Yearly need 200,000, four per drone. The piece closes a folding arm from above, over a motor that lies along it.

Coordinates start where the pivot axis crosses the motor's axis; x points to the rotor, z up, and the joint with the lower half is z = 0. The lower half has 0.75 mm pins, 0.9 mm high, at (22.5, ±4.3). It passes 1 mm screws up to z = 2, at (12.2, ±4.3) and (42.8, 0).

The motor, 6 x 14 mm, has its front at x = 30, must be held fast in damp too, and sheds 0.4 W. Its two 0.5 mm leads run back to the root and down beside the post. Its pinion, 1.7 mm in radius, runs from x = 31.2 to 34.2. The crown gear that it drives turns about x = 37; it is 2.9 mm across up to z = 1.7, and 7.9 mm across below z = -1. At x = 37 a bush of 2.5 x 0.9 mm bears with its flange at z = 2. Above it turns a hub whose underside is at z = 3.05 out to 4.9 mm from that axis, and slopes up to 3.4 at 5.8 mm; beyond 6.2 mm, hub and blades stay above 4.

The root turns on a 5.4 mm post, and a sleeve holds it down at z = 3.7. A finger may push 8 N at the rotor. Users must see which way the arm folds: anticlockwise.

The hub turning above sets the outline. The tube over the motor is 3.7 mm in radius. From x = 29.9 to 32.4 it narrows to 2.65 mm over the pinion, so it stays under the hub, and the gear housing is 2.7 mm high.

I mould it in nylon for toughness, with walls of about 0.7 mm. The motor's seat is 5.92 mm across, held to -0.08/0, and squeezes the 6 mm can when the screws draw the halves together.

Two bosses, 3.1 mm high, take the screws behind the motor in blind holes, so no screw shows there. The third bites in a 2.1 mm lug beyond the gear housing. A flange 7.8 mm wide stiffens the joint.

Two windows, 1.5 x 5.8 mm, let air to the can. The bush presses into eight flats, which are crushed instead of stretching the wall. A raised arrow points the way the arm folds.

The model, in build123d:

```python
"""Upper arm half."""

import functools
import math
from build123d import *

ARM_LENGTH = 37
WALL, DRAFT = 0.9, 0.6  # the wall of the drone's ABS body; the draft, in degrees, is used here too
SEAM_Z = 6
ARM_Z = 11.1
DECK_Z = SEAM_Z + WALL
ROOT_PLAY = 0.15
STOP_ANGLE = -63
STOP_RADII = (5.6, 7.2)
ARM_WALL = 0.7
MOTOR_D = 6
MOTOR_L = 14
MOTOR_FRONT = 30
TUBE_R, SEAT_R = MOTOR_D / 2 + ARM_WALL, MOTOR_D / 2 - 0.04
ROOT_R, ROOT_BORE, ROOT_LOW, ROOT_ROOM = 5.4, 5.5, ARM_Z - DECK_Z - ROOT_PLAY, 2.7  # a spring tongue under the root holds it up against the sleeve
NOSE_X = (29.9, 32.4)  # where the tube narrows into the pinion's cover
FLANGE_W, FLANGE_T, FLARE = 7.8, 0.9, ((24, 3.9), (29, 4.2), (32, 4.8), (35, 5.3))
HOUSING_R, COVER_R, HOUSING_TOP, HOUSING_LOW = 5.7, 2.65, 2.7, 4
LUG_Y, SCREW_LUG_X, SCREW_LUG_D, SCREW_LUG_H, SCREW_SEAT, ARM_SCREW = 4.3, 12.2, 2.2, 3.1, 1, (1, 3)
PIN_LUG_X, PIN_LUG_D, PIN_LUG_H, PIN_D, TIP_LUG_X, TIP_LUG_H, TIP_BOSS_D = 22.5, 1.8, 1.1, 0.8, 42.8, 2.1, 3.3
ARM_SCREWS = ((SCREW_LUG_X, -LUG_Y), (SCREW_LUG_X, LUG_Y), (TIP_LUG_X, 0))
WINDOW_X, WINDOW, VENT_X, VENT, VENT_PITCH = (18.2, 28.1), (1.5, 5.8), 9.6, (2.8, 0.9), 1.9
SILL_Z = 1.7  # the flat sills at the windows' ends
CROSS_X, CROSS_SPREAD, CROSS_SLOT = 23.1, (4.4, 3), (2, 0.5)
ARROW_X, ARROW = 14.2, ((-0.5, -0.9), (0.5, -0.9), (0.5, 0.6), (1.15, 0.6), (0, 2.4), (-1.15, 0.6), (-0.5, 0.6))
BUSH_SEAT = 2.41
FLOOR_Z, ROOF_Z = -3.1, 2  # where the bushes' flanges bear in the gear housing
SUMP_Z, SUMP_WALL = FLOOR_Z - 0.15, 0.65  # the floor round the lower bush's seat, which clears the pip of the crown's gate
UP = (Align.CENTER, Align.CENTER, Align.MIN)


def level(z):
    return Plane.XY.offset(z)


def pilot(screw):
    """The hole in which a self-tapping screw cuts its thread."""
    return round(0.8 * screw[0], 1)


def boss(d, z0, z1):
    """A round boss, d across at its free end z0, with draft toward its root z1."""
    root = d + 2 * abs(z1 - z0) * math.tan(math.radians(DRAFT))
    ends = (d / 2, root / 2) if z1 > z0 else (root / 2, d / 2)
    return Solid.make_cone(*ends, abs(z1 - z0), level(min(z0, z1)))


def sector(radius, start, end):
    with BuildSketch() as face:
        with BuildLine():
            arc = CenterArc((0, 0), radius, start, end - start)
            Polyline(arc @ 1, (0, 0), arc @ 0)
        make_face()
    return face.sketch


def barrel(r, x0, x1, r1=None):
    """A round body along the arm."""
    plane = Plane.YZ.offset(x0)
    return Solid.make_cone(r, r1, x1 - x0, plane) if r1 else Solid.make_cylinder(r, x1 - x0, plane)


def turned(profile, x=0.0, rounds=()):
    """An upright round body at x from its (radius, z) corners; rounds: (number of the corner, radius)."""
    with BuildPart() as part:
        with BuildSketch(Plane.XZ) as section:
            Polygon(*[(x + r, z) for r, z in profile], align=None)
            for k, radius in rounds:
                fillet(section.vertices().sort_by_distance((x + profile[k][0], profile[k][1], 0))[0], radius)
        revolve(axis=Axis((x, 0, 0), (0, 0, 1)))
    return part.part


def heel(z, wall=0.0):
    """The shoulder between root and tube; the lower half's meets a stop on the body when the arm is open. With wall, its room"""
    with BuildPart() as part:
        with BuildSketch():
            add(sector(STOP_RADII[1] - wall, STOP_ANGLE + 14 * wall, -20))
        extrude(amount=abs(z), dir=(0, 0, math.copysign(1, z)), taper=DRAFT)
    return part.part


@functools.cache
def arm_room(side):
    """The room in an arm half (1 upper, -1 lower): root, lead way, motor seat and gear housing."""
    rear = MOTOR_FRONT - MOTOR_L
    inside = HOUSING_R - ARM_WALL
    with BuildPart() as room:
        add(turned([(0, 0), (ROOT_R - ARM_WALL, 0), (ROOT_R - ARM_WALL - 0.06, side * ROOT_ROOM), (0, side * ROOT_ROOM)], 0, [(2, 0.25)]))
        add(heel(side * ROOT_ROOM, ARM_WALL + 0.1))
        add(barrel(SEAT_R - 0.35, 0, ROOT_R + 0.2))
        add(barrel(SEAT_R, ROOT_R + 0.1, rear - 0.2 - ARM_WALL))
        add(barrel(COVER_R - ARM_WALL, rear - 1, ARM_LENGTH - 2.3))
        add(barrel(SEAT_R, rear - 0.2, MOTOR_FRONT))
        add(barrel(SEAT_R - 0.55, MOTOR_FRONT, NOSE_X[1] - 0.8, COVER_R - ARM_WALL))
        if side > 0:
            add(turned([(0, 0), (inside, 0), (inside - 0.05, 0.7), (1.8, ROOF_Z - 0.1), (1.7, ROOF_Z), (0, ROOF_Z)], ARM_LENGTH))
        else:
            add(turned([(0, 0), (inside, 0), (inside - 0.06, SUMP_Z), (1.85, SUMP_Z), (1.7, FLOOR_Z), (0, FLOOR_Z)], ARM_LENGTH, [(2, 0.2)]))
        with Locations((TIP_LUG_X, 0)):
            add(boss(TIP_BOSS_D, 0, side * HOUSING_LOW), mode=Mode.SUBTRACT)
    return room.part


def arm_half(side):
    """What the two halves share."""
    root_z = TUBE_R if side > 0 else ROOT_LOW
    with BuildPart() as half:
        add(barrel(TUBE_R, 0, NOSE_X[0] if side > 0 else NOSE_X[1]))
        if side > 0:
            add(barrel(TUBE_R, *NOSE_X, COVER_R))
            add(barrel(COVER_R, NOSE_X[1], ARM_LENGTH))
        split(bisect_by=Plane.XY, keep=Keep.TOP if side > 0 else Keep.BOTTOM)
        add(turned([(0, 0), (ROOT_R, 0), (ROOT_R - 0.06, side * root_z), (0, side * root_z)], 0, [(2, 0.15)]))
        add(heel(side * (root_z - 0.15)))
        if side > 0:
            add(turned([(0, 0), (HOUSING_R, 0), (HOUSING_R - 0.05, 1.3), (2.4, HOUSING_TOP - 0.2), (2.2, HOUSING_TOP), (0, HOUSING_TOP)], ARM_LENGTH, [(2, 0.6)]))
        else:
            add(turned([(0, 0), (HOUSING_R, 0), (HOUSING_R - 0.07, SUMP_Z - SUMP_WALL), (2.3, SUMP_Z - SUMP_WALL), (2.1, -HOUSING_LOW), (0, -HOUSING_LOW)], ARM_LENGTH, [(2, 0.8)]))
        # The flange along the joint, which flares into the gear housing
        with BuildSketch():
            with BuildLine():
                flare = Spline(*FLARE, tangents=((1, 0), (1, 0.15)))
                Polyline(flare @ 0, (0, FLANGE_W / 2), (0, 0))
                Line(flare @ 1, (FLARE[-1][0], 0))
                mirror(about=Plane.XZ)
            make_face()
        extrude(amount=side * FLANGE_T, dir=(0, 0, 1))
        # Haunches between the tube and the gear housing
        for x, wide, high in ((27.5, 3.5, 1.4), (31, 4.3, 1.9), (34.6, 4.9, 1.5)):
            with BuildSketch(Plane.YZ.offset(x)):
                Ellipse(wide, high)
                split(bisect_by=Plane.XZ, keep=Keep.BOTTOM if side > 0 else Keep.TOP)
        loft()
        # Lugs: a pair for screws, a pair for pins, and one for the screw at the tip
        for x, length, across, angle, high in ((SCREW_LUG_X, 2 * LUG_Y, SCREW_LUG_D, 90, SCREW_SEAT), (PIN_LUG_X, 2 * LUG_Y, PIN_LUG_D, 90, PIN_LUG_H),
                                               (TIP_LUG_X - 0.5, 1, SCREW_LUG_D, 0, TIP_LUG_H if side > 0 else SCREW_SEAT)):
            with BuildSketch():
                with Locations((x, 0)):
                    SlotCenterToCenter(length, across, rotation=angle)
            extrude(amount=side * high)
        add(arm_room(side), mode=Mode.SUBTRACT)
        with BuildSketch():
            Circle(ROOT_BORE / 2)
            # The bush crushes the eight flats of its seat, so the wall round it is hardly stretched
            with Locations((ARM_LENGTH, 0)):
                RegularPolygon(BUSH_SEAT / 2, 8, major_radius=False)
            # Windows cool the motor; the lower half has only the outer one, where the arm is bent least
            with Locations(*[(x, 0) for x in (WINDOW_X if side > 0 else WINDOW_X[1:])]):
                Rectangle(*WINDOW)
        extrude(amount=side * 5, dir=(0, 0, 1), mode=Mode.SUBTRACT)
    return half.part


with BuildPart() as half:
    add(arm_half(1))
    with Locations(*ARM_SCREWS[:2]):
        add(turned([(0, 0), (SCREW_LUG_D / 2, 0), (SCREW_LUG_D / 2, SCREW_SEAT), (SCREW_LUG_D / 2 - 0.05, SCREW_LUG_H), (0, SCREW_LUG_H)], 0, [(3, 0.2)]))
        Cylinder(pilot(ARM_SCREW) / 2, SCREW_LUG_H - 0.6, align=UP, mode=Mode.SUBTRACT)
    with BuildSketch(level(SILL_Z)):
        with Locations(*[(x, 0) for x in WINDOW_X]):
            Rectangle(WINDOW[0], FLANGE_W)
    extrude(amount=TUBE_R, mode=Mode.SUBTRACT)
    # The raised arrow that shows which way the arm folds
    with BuildSketch(level(TUBE_R + 0.15)):
        with Locations((ARROW_X, 0)):
            Polygon(*ARROW, align=None)
            with Locations((0, -1.2)):
                Circle(0.6)
    arrow = extrude(amount=-1.5, mode=Mode.PRIVATE)
    add(arrow - barrel(TUBE_R - 0.2, 0, MOTOR_FRONT))
    with BuildSketch():
        with Locations((VENT_X, 0)):
            with GridLocations(0, VENT_PITCH, 1, 3):
                SlotOverall(*VENT)
        for u in (-1, 1):
            for v in (-1, 1):
                with Locations((CROSS_X + u * CROSS_SPREAD[0] / 2, v * CROSS_SPREAD[1] / 2)):
                    SlotOverall(*CROSS_SLOT, rotation=45 * u * v)
        with Locations((PIN_LUG_X, -LUG_Y), (PIN_LUG_X, LUG_Y)):
            Circle(PIN_D / 2)
        with Locations(ARM_SCREWS[2]):
            Circle(pilot(ARM_SCREW) / 2)
    extrude(amount=5, mode=Mode.SUBTRACT)

result = half.part
```
